An 82.4 kg counterweight hangs on three wire ropes inside a machine column. This part joins the ropes to the weight's flat top.

- Ropes: 4 mm thick, in a row 17 mm apart, the middle one over the weight's centre. They arrive with a copper sleeve, 8 mm across and 15 mm long, already pressed onto each end.
- Load: 270 N in each rope. Any one must hold all 808 N if the others are lost.
- Weight: two M8 threads in line with the ropes, 30 mm either side of the centre. Lifting eyes stand 45 mm in front of and behind the centre.
- Room at the top of the travel: 70 mm above the weight, and 110 mm between two buffers along the row.
- Two fitters must be able to change a rope.
- 40 a year, for a dry inspection room.

The ropes come with their ends finished, so they can't be threaded through a hole. Each gets a 5.5 mm slot from one side of the block, which the rope enters but its 8 mm sleeve can't. The sleeve is then drawn up into an 8.2 mm pocket, 16 mm deep, from below. Once the block is screwed down, the weight's top closes the pockets and no sleeve can drop out. A pocket only 15 mm deep would have no depth to spare: a sleeve pressed even slightly longer than 15 mm would hold the block off the weight. The pockets are therefore 1 mm deeper than the sleeves are long, which leaves 9 mm of steel above them.

To change a rope, the block is unscrewed and lifted. Its two screws hold all three ropes, so the weight must stand on firm props before either is loosened, or all 82.4 kg can fall. The machine's saddle hangs on the ropes' other ends and weighs about 83 kg. It must be propped first too, as it can drop once the ropes are slack.

About 18 mm² of shoulder is left over each sleeve beside the slot. One rope alone with 808 N presses there with 808 / 18 = 45 N/mm², which C45 and the pressed copper both stand.

The block is milled from flat bar, 80 x 26 x 25 mm, and blackened. It stays 15 mm clear of each buffer, and its narrow width leaves the lifting eyes free. The screw heads lie in 9 mm deep counterbores, below the top face.

CAD program (build123d, mm):

```python
"""Rope clamp."""

import math
from build123d import *

BLOCK_H = 40
COLUMN_X = 800
COLUMN_Y = 480
SADDLE_T = 30
PULLEY_D = 180
ROPE_WAY = 5.5
ROPE_OFFSETS = (-17, 0, 17)
WEIGHT_H = 360
WEIGHT_Z = 1305
CLAMP_L = 80
CLAMP_W = 26
CLAMP_R = 3
STOP_D = 8
STOP_L = 15
CLAMP_H = 25
HEADS = {
    "ISO4762": {3: (5.5, 3, 2.5), 4: (7, 4, 3), 5: (8.5, 5, 4), 6: (10, 6, 5), 8: (13, 8, 6), 10: (16, 10, 8), 12: (18, 12, 10), 16: (24, 16, 14)},
    "ISO7380": {3: (5.7, 1.65, 2), 4: (7.6, 2.2, 2.5), 5: (9.5, 2.75, 3), 6: (10.5, 3.3, 4)},
}
CAP, BUTTON = HEADS
CLEARANCE = {3: 3.4, 4: 4.5, 5: 5.5, 6: 6.6, 8: 9, 10: 11, 12: 13.5, 16: 17.5}
STANDING = (Align.CENTER, Align.CENTER, Align.MIN)
CUT = Mode.SUBTRACT


def pair(apart, middle=0):
    return middle - apart / 2, middle + apart / 2


def grid(at, xs, ys, z=0):
    return [at * Pos(x, y, z) for x in xs for y in ys]


SCREW_PLACES = {}


class Screws:
    """Like screws at one joint. Each mouth lies on the tapped face, z toward the head, which bears grip above it in a counterbore sink deep."""

    def __init__(self, d, length, grip, mouths, sink=0, head=CAP):
        self.d, self.length, self.grip, self.mouths, self.sink, self.head = d, length, grip, mouths, sink, head
        self.sink_d = math.ceil(HEADS[head][d][0] + 1)
        places = SCREW_PLACES.setdefault((head, d, length), [])
        self.names = [f"{screw_name(head, d, length)}-{len(places) + k + 1}" for k in range(len(mouths))]
        places += [mouth * Pos(0, 0, grip) for mouth in mouths]


def screw_name(head, d, length):
    return f"{'Cap' if head == CAP else 'Button'} screw M{d}x{length}"


SADDLE_Y = COLUMN_Y - BLOCK_H - SADDLE_T
ROPE_Y = SADDLE_Y + SADDLE_T / 2
WEIGHT_SETBACK = ROPE_Y + PULLEY_D - COLUMN_Y
WEIGHT_AT = Pos(COLUMN_X, COLUMN_Y + WEIGHT_SETBACK, WEIGHT_Z)
ROPE_CLAMP_AT = WEIGHT_AT * Pos(0, 0, WEIGHT_H)
ROPE_STOPS = grid(ROPE_CLAMP_AT, ROPE_OFFSETS, [0])
WEIGHT_CLAMP_SCREWS = Screws(8, 30, 16, grid(ROPE_CLAMP_AT, pair(60), [0]), CLAMP_H - 16)


def block(xs, ys, zs, mode=Mode.ADD):
    with Locations((xs[0], ys[0], zs[0])):
        Box(xs[1] - xs[0], ys[1] - ys[0], zs[1] - zs[0], align=Align.MIN, mode=mode)


def disc(d, zs, at=(Pos(),), mode=Mode.ADD):
    with Locations(*[place * Pos(0, 0, zs[0]) for place in at]):
        Cylinder(d / 2, zs[1] - zs[0], align=STANDING, mode=mode)


def slab(w, h, zs, r, at=(Pos(),), mode=Mode.ADD):
    """A rectangle with round corners, extruded at each place."""
    with BuildSketch(*[Plane(place * Pos(0, 0, zs[0])) for place in at]) as outline:
        RectangleRounded(w, h, r)
    extrude(outline.sketch, zs[1] - zs[0], mode=mode)


def seen_from(at, places):
    return [at.inverse() * place for place in places]


def clearance_holes(at, *groups):
    for screws in groups:
        mouths = seen_from(at, screws.mouths)
        disc(CLEARANCE[screws.d], (0, screws.grip), mouths, CUT)
        if screws.sink:
            disc(screws.sink_d, (screws.grip, screws.grip + screws.sink), mouths, CUT)


ropes = seen_from(ROPE_CLAMP_AT, ROPE_STOPS)
with BuildPart() as clamp:
    slab(CLAMP_L, CLAMP_W, (0, CLAMP_H), CLAMP_R)
    disc(ROPE_WAY, (0, CLAMP_H), ropes, CUT)
    for x in ROPE_OFFSETS:  # a finished rope is laid in from the side
        block(pair(ROPE_WAY, x), (0, CLAMP_W), (0, CLAMP_H), CUT)
    disc(STOP_D + 0.2, (0, STOP_L + 1), ropes, CUT)  # pockets for the swaged stops, with 1 to spare for a long one
    clearance_holes(ROPE_CLAMP_AT, WEIGHT_CLAMP_SCREWS)

result = clamp.part
```
